An intermediate shaft links two belt stages in a robot arm. z = 0 is the top face of the upper bearing.

- Two 6001 bearings, 12 × 28 × 8, at z −8 to 0 and −23 to −15, with a 7 mm spacer between the inner rings. The rings turn under a steady belt pull and must not creep. A DIN 6799 clip, size 8, holds them from below.
- A fixed floor lies at z −27.5.
- Large pulley: 3 mm web from z 1 to 4, bore 16, four M3 × 6 from below on a 42 circle; belt pull 134 N.
- Steel pinion: bore 10, from z 8 to 29.5, key 3 × 3 × 18, held by a disc and an M4 × 10 screw on top. Belt pull 400 N at z 18.75.

It makes up to 1,042 rpm, both ways. Yearly need: 500.

The weakest section is the 10 mm end at the foot of its keyway, where 8.1 mm is left and the 400 N belt pulls 9.25 mm higher up. Taken as a round of 8.1, it sees 32 × 400 × 9.25 / (π × 8.1³) = 71 MPa of bending, with torsion on top; C45 has room for both. The shaft is turned, and its bearing seat is ground to 12.01 so that the inner rings sit tight.

From the seat it steps up to a 16 mm pilot for the pulley and a flange 50 across and 3 thick, tapped M3. A 29 mm collar, 1 mm high, carries the pinion and guards the lower edge of its belt.

The 10 mm end stops 0.5 below the pinion's top, so the disc clamps the pinion and not the shaft. The clip's groove leaves 0.15 under the lower bearing. The lower end clears the floor by 1.5 mm.

The part in CadQuery (millimetres):

```python
"""Pinion shaft. Here z = 0 lies 19 below the top face of the upper bearing, so the brief's heights are 19 less than these."""

import cadquery as cq

PITCH = {3: 0.5, 4: 0.7, 5: 0.8, 6: 1, 8: 1.25, 10: 1.5, 16: 2}  # ISO metric coarse
FIT = 0.04
LEAD_IN = 0.5

BELT_PLAY = 1.5
ROLL_BELT = {"width": 20, "z": 37.75}  # good for 560 N; the peak of the motor pulls 377, its brake 400
IDLER_Z = (-4, 19)
IDLER_BEARING = (12, 28, 8)
PINION_SEAT = IDLER_BEARING[0] + 0.01
BELL_Z = (13, 26)
BELL_WEB = (20, 23)
BELL_PCD = 42
BELL_PILOT = 16
PINION_FLANGE, PINION_BORE, PINION_KEY, BELT_DISC_D = 50, 10, (3, 1.4, 18), 29
PINION_Z = (
    ROLL_BELT["z"] - (ROLL_BELT["width"] + BELT_PLAY) / 2,
    ROLL_BELT["z"] + (ROLL_BELT["width"] + BELT_PLAY) / 2,
)

CLIP_GROOVE, CLIP_AT = (8, 1.05), IDLER_Z[0] - 0.15  # DIN 6799 clip; it enters under the longest spacer
PINION_ENDS = (IDLER_Z[0] - 3, PINION_Z[1] - LEAD_IN)  # the top stays under the pinion's face, on which the belt disc presses

edge = 0.3  # the corners that stand out get a chamfer
seat_r = PINION_SEAT / 2
pilot_r = (BELL_PILOT - FIT) / 2
flange_r = PINION_FLANGE / 2
disc_r = BELT_DISC_D / 2
end_r = PINION_BORE / 2

# The half section of the shaft from its corners (radius, z)
PINION_OUTSIDE = [
    (0, PINION_ENDS[0]),
    (seat_r - edge, PINION_ENDS[0]),
    (seat_r, PINION_ENDS[0] + edge),
    (seat_r, CLIP_AT - CLIP_GROOVE[1]),
    (CLIP_GROOVE[0] / 2, CLIP_AT - CLIP_GROOVE[1]),
    (CLIP_GROOVE[0] / 2, CLIP_AT),
    (seat_r, CLIP_AT),
    (seat_r, IDLER_Z[1]),
    (pilot_r - edge, IDLER_Z[1]),
    (pilot_r, IDLER_Z[1] + edge),
    (pilot_r, BELL_WEB[1]),
    (flange_r - edge, BELL_WEB[1]),
    (flange_r, BELL_WEB[1] + edge),
    (flange_r, BELL_Z[1] - edge),
    (flange_r - edge, BELL_Z[1]),
    (disc_r, BELL_Z[1]),
    (disc_r, PINION_Z[0] - edge),
    (disc_r - edge, PINION_Z[0]),
    (end_r, PINION_Z[0]),
    (end_r, PINION_ENDS[1] - edge),
    (end_r - edge, PINION_ENDS[1]),
    (0, PINION_ENDS[1]),
]

shaft = cq.Workplane("XZ").polyline(PINION_OUTSIDE).close().revolve(360, (0, 0, 0), (0, 1, 0))

# M4 in the top end: the thread, then the tapping drill two pitches deeper
shaft = shaft.faces(">Z").workplane().hole(4, 9)
shaft = shaft.faces(">Z").workplane().hole(4 - PITCH[4], 9 + 2 * PITCH[4])

# M3 through the flange
bell_holes = (
    cq.Workplane("XY", origin=(0, 0, BELL_WEB[1] - 1))
    .polarArray(BELL_PCD / 2, 45, 360, 4)
    .circle(3 / 2)
    .extrude(BELL_Z[1] - BELL_WEB[1] + 2)
)
shaft = shaft.cut(bell_holes)

# DIN 6885 keyway
key = (
    cq.Workplane("YZ", origin=(end_r + PINION_KEY[1] - 0.3 - PINION_KEY[0], 0, PINION_Z[1] - 2 - PINION_KEY[2] / 2))
    .slot2D(PINION_KEY[2], PINION_KEY[0], 90)
    .extrude(PINION_KEY[0])
)

result = shaft.cut(key)
```
